- Job: upper half of a 3 bar sprayer bottle, with the neck that the user fills it through. At least 0.6 litres inside.
- Datum: lower edge of the screwed-on head, on the bottle's axis.
- Head: square thread 55 x 4 mm, 52.8 mm bore, engaging from 12 mm up. A rubber gasket, 48.2 to 53.2 mm across and 2 mm thick, lies under a face at 31 mm and wants 0.4 mm of squeeze.
- Lower half: HDPE, with a ledge 85.8 mm below the datum once joined, 129 mm across at its inner edge. Around the ledge is a recess 7 mm deep, 138 mm across at the foot and 139.2 mm at the top. The joint is permanent and airtight.
- Through the neck pass a pump, 32 mm across and 3.5 mm off the axis, and on the other side a 9 mm strainer, 18 mm off it.
- Pressure pushes the head up with about 600 N.
- If the head is loosened under pressure, air must escape while the thread holds.
- Yearly need: 100,000.

HDPE matches the lower half, so the two can be spin-welded. I injection-mould the shoulder, with split jaws for the neck thread.

The strainer reaches 22.5 mm from the axis, so the neck bore is 45.6 mm. The thread has three turns. Four slots, 6 mm wide, cut across it to 0.5 mm below its root, so air escapes once the gasket lifts, a tenth of a turn after loosening starts.

The lip carries a bead only 1 mm wide and 0.6 mm high, so a hand's torque can squeeze the gasket. The jaws stop short of it, which keeps a seam off the seal. A rim inside the bead takes the gate.

The cone's wall is about 3 mm. It thickens inward at the knuckles, where pressure bends it, and is about 5 mm at the belt.

The tongue is 4.3 mm wide and 8.4 mm long: 7 mm for the recess, 0.2 mm of seam and 1.2 mm to melt. Nine lugs on the belt let the welder drive it.

The model, in CadQuery:

```python
"""Bottle shoulder, drawn as moulded, before the weld shortens its tongue.

Heights are from the ground that the bottle stands on; the brief's datum lies at HEAD_Z, z = 220.
"""

import math
import cadquery as cq

DRAFT = 1
SQUARE_FLANK = 6
SEAM_Z = 140
WELD_Z, WELD_R, WELD_STOCK, SEAM_GAP = 133, (64.5, 68.8), 1.2, 0.2
SHOULDER_INSIDE = [(64.2, 152, 9), (55.8, 160, 15), (48.3, 180, 40), (33, 213.5, 6), (23.3, 216, 4)]  # thicker at each knuckle
FIN_TURN = 4
BELT_R, BELT_FOOT, BELT_Z = 69.3, SEAM_Z + SEAM_GAP + WELD_STOCK, 155
LUGS, LUG_R, LUG_W, LUG_Z = 9, 71, 2.5, 152  # the welder drives the shoulder by them
CONE_FOOT, CONE_TOP = (59.5, 161.5), (35, 217.5)
HEAD_Z = 220
NECK_D, NECK_ROOT_D, NECK_BORE, NECK_PITCH, NECK_TURNS = 55, 52.4, 45.6, 4, 3
NECK_CREST, NECK_START = 1.8, 12
VENT_W, VENT_DEPTH, VENT_SPACING = 6, 0.5, 20  # four slots across the thread let the air off as soon as the gasket lifts
GASKET_T = 2
GASKET_SQUEEZE = 0.4
LIP_D, LIP_W, LIP_H = 50.4, 1, 0.6  # a narrow bead, so that a hand's torque squeezes the gasket
RIM_D = 47.6  # a rim inside the gasket, on which the neck is gated
ROOF_Z = 31
LIP_Z = HEAD_Z + ROOF_Z - GASKET_T + GASKET_SQUEEZE


def profile(*corners):
    """A sketch in the XZ plane; a third number rounds that corner."""
    points = [corner[:2] for corner in corners]
    sketch = cq.Sketch().polygon(points + points[:1])
    for x, z, *radius in corners:
        if radius:
            sketch = sketch.vertices(cq.selectors.NearestToPointSelector((x, z, 0))).fillet(radius[0]).reset()
    return cq.Workplane("XZ").placeSketch(sketch)


def turned(*corners):
    """The profile revolved about Z."""
    return profile(*corners).revolve(360, (0, 0, 0), (0, 1, 0))


def square_thread(root_d, d, pitch, turns, crest):
    """A right-hand trapezoid ridge about Z that starts on +X at z = 0, with its root sunk a little."""
    root = root_d / 2 - 0.3
    half = crest / 2 + (d / 2 - root) * math.tan(math.radians(SQUARE_FLANK))
    return (
        cq.Workplane("XZ")
        .polyline([(root, -half), (d / 2, -crest / 2), (d / 2, crest / 2), (root, half)])
        .close()
        .sweep(cq.Wire.makeHelix(pitch, pitch * turns, root), isFrenet=True)
    )


def shoulder_inside():
    return turned((0, WELD_Z), (WELD_R[0], WELD_Z), *SHOULDER_INSIDE, (NECK_BORE / 2, LIP_Z), (0, LIP_Z))


seam, top, inner, outer = BELT_FOOT, LIP_Z - LIP_H, (LIP_D - LIP_W) / 2, (LIP_D + LIP_W) / 2
shoulder = turned(
    (0, WELD_Z), (WELD_R[1], WELD_Z), (WELD_R[1] + 0.15, seam), (BELT_R + 0.3, seam),
    (BELT_R, BELT_Z, 3), (*CONE_FOOT, 6), (*CONE_TOP, 5), (NECK_ROOT_D / 2, HEAD_Z - 0.3, 2), (NECK_ROOT_D / 2, top),
    (RIM_D / 2 + 0.1, top), (RIM_D / 2, LIP_Z), (0, LIP_Z),
)

# the lug's sides lean inward towards its top
lug_foot = LUG_W / 2 + (LUG_Z - seam) * math.tan(math.radians(DRAFT))
lug_sides = (
    cq.Workplane("YZ")
    .polyline([(-lug_foot, seam), (lug_foot, seam), (LUG_W / 2, LUG_Z), (-LUG_W / 2, LUG_Z)])
    .close()
    .extrude(LUG_R + 1)
)
lug = (
    profile((WELD_R[1], seam), (LUG_R + 0.2, seam), (LUG_R, LUG_Z, 1.5), (WELD_R[1], LUG_Z))
    .extrude(LUG_W, both=True)
    .intersect(lug_sides)
)
for i in range(LUGS):
    shoulder = shoulder.union(lug.rotate((0, 0, 0), (0, 0, 1), FIN_TURN + i * 360 / LUGS))

shoulder = shoulder.union(turned((inner - 0.3, top), (outer + 0.3, top), (outer, LIP_Z), (inner, LIP_Z)))
thread = square_thread(NECK_ROOT_D, NECK_D, NECK_PITCH, NECK_TURNS, NECK_CREST)
shoulder = shoulder.union(thread.translate((0, 0, HEAD_Z + NECK_START)))

vent_plane = cq.Workplane("XY", origin=(0, 0, HEAD_Z + NECK_START - NECK_PITCH / 2))
vent_height = (NECK_TURNS + 1) * NECK_PITCH
vents = (
    vent_plane.rarray(VENT_SPACING, 1, 2, 1)
    .rect(VENT_W, NECK_D)
    .extrude(vent_height)
    .cut(vent_plane.circle(NECK_ROOT_D / 2 - VENT_DEPTH).extrude(vent_height))
)
shoulder = shoulder.cut(vents).cut(shoulder_inside())

result = shoulder
```
